- A grip for flipping up the side skirt of a scrubber's brush deck, to reach the brush.
- It stands on the skirt's flat top, 3 mm steel, 73 mm outward of the hinge line. The hinge line is 18 mm above that top.
- The skirt weighs about 2.6 kg, with its centre some 100 mm from the hinge, and swings up by 30°.
- Headroom: the water tank's underside is 69 mm above the skirt's top when the deck is at its highest.
- Used with wet gloves, and sometimes kicked: allow 300 N sideways at the tip.
- Two per machine, 600 a year.

Lifting takes about 26 × 100 / 73 = 36 N. That is little, but it pulls along a smooth upright bar: with a friction of about 0.2 in wet gloves, the fingers must pinch with 36 / (2 × 0.2) = 90 N, and they will slip off. So the stub has a head, a disc that stands out by 8 all round: the fingers hook under it and needn't pinch. The kick decides the thickness. With 300 N at the tip of a 56 mm stub the moment is 16.8 N m, and a 14 mm bar has a modulus of 269 mm³, so the foot sees 62 MPa. Mild steel S235 bears that several times over.

The height comes from the tank above. At 56 mm the stub still clears it by 13 with the deck right up and the skirt down, and two gloved fingers can close round it. A bow handle would give a fuller grip, but it needs bending and two welds on the skirt.

Swinging up is another matter. At 30° the tip, with its head, stands 95 above the skirt's closed top, 26 more than the headroom with the deck right up, and a stub under the tank strikes it after about 9°. For a brush change the lift must therefore stop 35 below its highest, and stay there until the skirt is down; this is asked of the deck lift's designer. The head then passes under the tank by 9.

So it is round bar, sawn square at 52 and welded upright onto the skirt, with a steel disc 30 × 4 welded on top, then powder coated with it. The disc covers the bar's sawn edge, which would be sharp in the hand, and its own edges are rounded by 1. The grip has no bore, thread or loose part that could be lost between hires.

CAD program (OpenSCAD, mm):

```openscad
// Skirt handle.

$fn = 96;

HANDLE_D = 14;
HANDLE_H = 56;
HEAD_D = 30;  // a disc welded on top, for wet gloves to hook under
HEAD_T = 4;
HEAD_EDGE = 1;
HEAD_LOW = HANDLE_H - HEAD_T;

// Half section of a disc standing on z = 0, its outer edges rounded by r
module disc_profile(d, t, r) {
    hull() {
        square([d / 2 - r, t]);
        for (y = [r, t - r])
            translate([d / 2 - r, y]) circle(r);
    }
}

module handle() {
    rotate_extrude() {
        // the bar runs up into the head
        square([HANDLE_D / 2, HEAD_LOW + HEAD_T / 2]);
        translate([0, HEAD_LOW]) disc_profile(HEAD_D, HEAD_T, HEAD_EDGE);
    }
}

handle();
```
